- Carries the drive for a robot's last axis from a belt pulley into the wrist's first gear.
- Datum: the arm's middle plane; positions run outward along the shaft.
- Ball bearings 8 × 16 × 5 at 42 to 47 and at 67.5 to 72.5. The inner one is already in the wrist; the outer one goes in with the shaft.
- Gear: bore 10, from 47 to 54, with a 3 × 3 × 6 key. It is in place before the shaft.
- Between 58 and 67.5 the shaft passes a 13 mm hole, and it must be slid in from outside through that.
- Pulley from 72.5 on: D-shaped bore of 8 with its flat 3 from the axis, 7.5 deep, and a hole for an M3 end screw.
- Torque up to 1.6 N m; belt pull up to 170 N at 78.5; about 2,300 rpm.
- 1,500 a year.

The shaft must enter from outside, so its steps grow outward: 7.98 for the inner bearing, 10 for the gear, then an 11.5 mm collar that still clears the 13 mm hole. The key, 1.8 mm deep in its seat, reaches 6.4 from the axis at its corners and passes too.

The inner seat is 7.98 because it has to slide into a bearing that is already fitted. The outer seat is a full 8, and that bearing is pressed on at the bench against the collar.

The shaft ends at 79.5, half a millimetre short of the pulley bore's floor, so that the M3 screw can pull the pulley on to the bearing and clamp its inner ring against the collar. For that the flat starts at 72, half a millimetre under the ring, which keeps 4.5 of its 5 mm on the full round. With a flat from 72.5, level with the bearing's face, milling it even 0.1 short would stop the pulley on its step and leave the ring unclamped.

C45 is enough. At the start of the flat, at 72, the belt gives 170 × 6.5 = 1,105 N mm, about 27 MPa in the D-shaped section, and the torque of 1.6 N m adds about 23 MPa of shear. Together that is √(27² + 3 × 23²), about 48 MPa, against a yield point of over 300. The piece is turned from bar, the flat and keyseat are milled, and the seats ground.

CAD program (build123d, mm):

```python
"""Twist shaft."""

import math
from collections import namedtuple
from build123d import *

UP = (0, 0, 1)
RIGHT = (0, 1, 0)
REAR = (1, 0, 0)
PITCH = {3: 0.5, 4: 0.7, 5: 0.8, 6: 1, 8: 1.25, 10: 1.5, 12: 1.75, 16: 2, 20: 1.5}  # coarse threads, but for M20, which is a fine one
LEAD_IN, SMALL_LEAD_IN = 0.5, 0.3
Holes = namedtuple("Holes", "spots out d depth thread thread_depth sink through reamed", defaults=(0, 0, None, True, False))
Turned = namedtuple("Turned", "start outside inside mouth", defaults=((), 0))  # (diameter, up to z) from start on; mouth: radius on which the bore flares there
Keyseat = namedtuple("Keyseat", "shaft width length middle depth")


def on(x, y, z, way):
    """The plane through a point that looks that way."""
    return Plane((x, y, z), x_dir=RIGHT if way[0] else REAR, z_dir=way)


def points(plane, spots):
    """Spots of a plane, with the way that it looks."""
    return [plane.from_local_coords(tuple(spot)) for spot in spots], plane.z_dir


def tapped(pattern, screw, depth, through=0.0, sink=None):
    """Threads of that depth: blind, or drilled on through so much metal."""
    drill_d = round(screw - PITCH[screw] + 0.01, 1)
    return Holes(*pattern, drill_d, through or depth + 3 * PITCH[screw], screw, depth, sink, bool(through))


TWIST_SHAFT = Turned(42, [(7.98, 47.1), (10, 54), (11.5, 67.5), (8, 79.5)])  # from the arm's middle plane
SHAFT_FLAT = 3
PULLEY_Y = 72.5
TWIST_FLAT = (PULLEY_Y - 0.5, 79.5)  # starts under the bearing's ring, so that the pulley can't stop on its step
PULLEY_THREAD = tapped(points(on(0, 0, 79.5, UP), [(0, 0)]), 3, 7)
WRIST_KEY = Keyseat(10, 3, 6, 50.5, 1.8)


def outline(corner_points, radius=0.0):
    with BuildSketch() as sketch:
        with BuildLine():
            Polyline(*corner_points, close=True)
        make_face()
        if radius:
            fillet(sketch.vertices(), radius)
    face = sketch.face()
    return face if face.normal_at().Z > 0 else -face


def rectangle(x0, x1, y0, y1, radius=0.0):
    return outline([(x0, y0), (x1, y0), (x1, y1), (x0, y1)], radius)


def prism(face, plane, length, mode=Mode.ADD):
    extrude(plane * face, amount=length, dir=plane.z_dir, mode=mode)


def revolved(profile, plane=Plane.XY, radius=0.0):
    """A profile of (radius, height) turned about the plane's Z, its corners rounded."""
    with BuildPart() as solid:
        with BuildSketch(Plane.XZ) as half:
            add(outline(profile))
            if radius:
                fillet([v for v in half.vertices() if v.X > 0], radius)
        revolve(axis=Axis.Z)
    return plane * solid.part


def stepped(start, steps, side, lead_in):
    """One side of a turned piece as (radius, z), with a lead-in on each edge that stands out. side: 1 outside, -1 inside."""
    line = []
    for k, (d, end) in enumerate(steps):
        begin = steps[k - 1][1] if k else start
        for z, other, way in ((begin, k - 1, 1), (end, k + 1, -1)):
            rise = side * (d - steps[other][0]) / 2 if 0 <= other < len(steps) else lead_in
            size = min(lead_in, rise) if rise > 0.1 and end - begin > 2 * lead_in else 0
            line += [(d / 2 - side * size, z), (d / 2, z + way * size)][::way] if size else [(d / 2, z)]
    return [p for p, before in zip(line, [None, *line]) if not before or math.dist(p, before) > 1e-6]


def turn(piece, lead_in=LEAD_IN):
    outer, inner = stepped(piece.start, piece.outside, 1, lead_in), stepped(piece.start, piece.inside, -1, lead_in)
    end = piece.outside[-1][1]
    floor = piece.inside[-1][1] if piece.inside else piece.start
    if piece.mouth:
        inner[:2] = [(piece.inside[0][0] / 2, piece.start)]
    with BuildSketch(Plane.XZ) as half:
        add(outline(outer + ([(0, end), (0, floor)] if floor < end else []) + inner[::-1]))
        if piece.mouth:
            fillet(half.vertices().sort_by_distance(inner[0])[0], piece.mouth)
    revolve(half.sketch, axis=Axis.Z)


def drill(*sets):
    tools = []
    for holes in sets:
        steps = [step for step in (holes.sink, holes.thread and (holes.thread, holes.thread_depth)) if step]
        steps += [(holes.d, holes.depth)] * (holes.depth > holes.thread_depth)
        profile, top = [(0, 0)], 0
        for k, (d, depth) in enumerate(steps):
            depth += holes.through and k == len(steps) - 1
            profile, top = profile + [(d / 2, top), (d / 2, -depth)], -depth
        point = 0 if holes.through else holes.d / 2 / math.tan(math.radians(70))
        tool = revolved(profile + [(0, top - point)])
        tools += [Plane(spot, z_dir=holes.out) * tool for spot in holes.spots]
    add(tools, mode=Mode.SUBTRACT)


def key_plane(key):
    return Plane((key.shaft / 2 - key.depth, 0, key.middle), x_dir=UP, z_dir=REAR)


def slot(length, width):
    with BuildSketch() as sketch:
        SlotOverall(length, width)
    return sketch.face()


def cut_keyseat(key):
    prism(slot(key.length, key.width), key_plane(key), key.depth + 1, Mode.SUBTRACT)


def cut_flat(start, end):
    prism(rectangle(SHAFT_FLAT, 6, -4, 4), Plane.XY.offset(start), end - start, Mode.SUBTRACT)


with BuildPart() as shaft:
    turn(TWIST_SHAFT, SMALL_LEAD_IN)
    cut_flat(*TWIST_FLAT)
    cut_keyseat(WRIST_KEY)
    drill(PULLEY_THREAD)

result = shaft.part
```
